Please design the control face of a robot vacuum cleaner, which buyers see first: 100,000 a year, in several colours. Fingers and cloths rub it.

From the body's centre, x is right and y forward. It lies in a recess 1.5 mm deep, with a spherical floor of 1,652 mm radius. The recess edge runs smoothly through x/y ±80.15/115, ±79.75/70, ±78.15/35, ±74.65/5, ±68.1/−15.1, ±57.1/−28.6, ±40/−36.1, ±20/−38.8 and 0/−39.4. A 140.15 mm arc about the centre closes it in front.

Two rims stand in the recess:
- 127 mm wide, from y 65.8 to 88.3 at its ends and 61 to 97.5 in the middle, its corners rounded to 3.5 mm
- 33 mm wide, its hollow back at y 102.9 to 106, its 9.5 mm radius nose ending at 136.5

Light rings pass through: 20.03 mm at x −38, 0 and 38, y −12.5; 34.03 mm at 0/28.5. Hole and ring spacing may differ by ±0.31 mm.

The face must look good, resist rubbing and change colour cheaply. Moulded acrylic does this: it is hard and glossy, and coloured right through, so another colour needs only another resin.

Top and underside are concentric with the recess floor. The panel is 1.45 mm thick, which leaves 0.05 mm for adhesive and brings its top flush. It stands 0.15 mm clear of the recess edge and of both rims.

The four rings enter at once, so the holes are sized for spacing error and not for a snug fit. At 20.5 and 34.5 mm they leave 0.47 mm on the diameter. Two such fits together take up ±0.47 mm of spacing error, against ±0.31. The price is a visible gap of about 0.24 mm round each ring.

The narrowest web is 3.35 mm, ahead of the nose opening. It needs care when the panel is pressed into its adhesive.

CAD program (CadQuery, mm):

```python
"""Panel. x and y are from the body's centre, z is the height above the ground."""

import math
import cadquery as cq

RADIUS = 160
DOME_TOP, DOME_R = 82, 1650
PANEL_TOP, PANEL_T, PANEL_FRONT = 85.5, 1.5, 140
PANEL_SIDE = [(80, 110), (79.6, 70), (78, 35), (74.5, 5), (68, -15), (57, -28.5), (40, -36), (20, -38.6)]
PANEL_REAR = -39.2
KEY_PITCH = 38
KEY_Y = -12.5
KEY_D = 20
LAMP_Y = 28.5
LAMP_D = 34
KEYS = [(k * KEY_PITCH, KEY_Y) for k in (-1, 0, 1)]
RING_PLAY = 0.5  # on the diameter of the panel's holes, which the four light rings enter at once
WELL_X = 62
WELL_REAR = (67.3, 62.5)
WELL_FRONT = (86.8, 96)
WELL_RIM = 1.5
EYE_Y = 105
EYE_HALF = 15
EYE_LONG = 30
EYE_HOLLOW = 2.5


def dome_z(radius, top=DOME_TOP):
    """The height of the sphere, concentric with the recess floor, whose crown is at top."""
    return DOME_TOP - DOME_R + math.sqrt((DOME_R + top - DOME_TOP) ** 2 - radius**2)


def under_dome(top):
    """All that lies under that sphere."""
    return (
        cq.Workplane("YZ")
        .moveTo(-RADIUS, dome_z(RADIUS, top))
        .lineTo(-RADIUS, 50)
        .lineTo(0, 50)
        .lineTo(0, top)
        .threePointArc((-80, dome_z(80, top)), (-RADIUS, dome_z(RADIUS, top)))
        .close()
        .revolve(360, (0, 0, 0), (0, 1, 0))
    )


def shield(front):
    """The panel's outline."""
    side = cq.Edge.makeSpline(
        [cq.Vector(x, y, 0) for x, y in [*PANEL_SIDE, (0, PANEL_REAR), *((-x, y) for x, y in PANEL_SIDE[::-1])]]
    )
    corner_x = PANEL_SIDE[0][0]
    corner_y = math.sqrt(front**2 - corner_x**2)
    rear = [(p.x, p.y) for p in side.positions([k / 24 for k in range(1, 24)])]
    points = [(corner_x, corner_y), *rear, (-corner_x, corner_y)]
    return (
        cq.Workplane("XY", origin=(0, 0, 70))
        .spline(points, parameters=list(range(25)))
        .threePointArc((0, front), points[0])
        .close()
    )


def well(grow=0, rear=WELL_REAR):
    x = WELL_X + grow
    return (
        cq.Workplane("XY")
        .moveTo(-x, rear[0] - grow)
        .threePointArc((0, rear[1] - grow), (x, rear[0] - grow))
        .lineTo(x, WELL_FRONT[0] + grow)
        .threePointArc((0, WELL_FRONT[1] + grow), (-x, WELL_FRONT[0] + grow))
        .close()
        .extrude(100)
        .edges("|Z")
        .fillet(max(2 + grow, 0.5))
    )


EYE_BACK_R = (EYE_HALF**2 + EYE_HOLLOW**2) / (2 * EYE_HOLLOW)
EYE_BACK_Y = EYE_Y + EYE_HOLLOW - EYE_BACK_R


def eye(grow=0):
    """The narrower rim's opening, spread by grow: a hollow back, two flanks and a round nose."""
    half, nose, back = EYE_HALF + grow, EYE_LONG - 8, EYE_BACK_R - grow
    corner = EYE_BACK_Y + math.sqrt(back**2 - half**2)
    nose_r = 8 + grow
    tip_x = nose_r * math.cos(math.radians(32))
    tip_y = EYE_Y + nose + nose_r * math.sin(math.radians(32))
    right_corner, left_corner = cq.Vector(half, corner, 0), cq.Vector(-half, corner, 0)

    tip = cq.Edge.makeThreePointArc(
        cq.Vector(tip_x, tip_y, 0), cq.Vector(0, EYE_Y + nose + nose_r, 0), cq.Vector(-tip_x, tip_y, 0)
    )
    left = cq.Edge.makeTangentArc(tip.endPoint(), tip.tangentAt(1), left_corner)
    hollow = cq.Edge.makeThreePointArc(left_corner, cq.Vector(0, EYE_BACK_Y + back, 0), right_corner)
    right = cq.Edge.makeTangentArc(tip.startPoint(), tip.tangentAt(0) * -1, right_corner)
    outline = cq.Wire.assembleEdges([tip, left, hollow, right])
    return cq.Workplane("XY").add(outline).toPending().extrude(100)


panel = (
    shield(PANEL_FRONT)
    .pushPoints(KEYS)
    .circle((KEY_D + RING_PLAY) / 2)
    .pushPoints([(0, LAMP_Y)])
    .circle((LAMP_D + RING_PLAY) / 2)
    .extrude(20)
    .cut(well(WELL_RIM + 0.15))
    .cut(eye(WELL_RIM + 0.15))
    .intersect(under_dome(PANEL_TOP))
    .cut(under_dome(PANEL_TOP - PANEL_T + 0.05))
)

result = panel
```
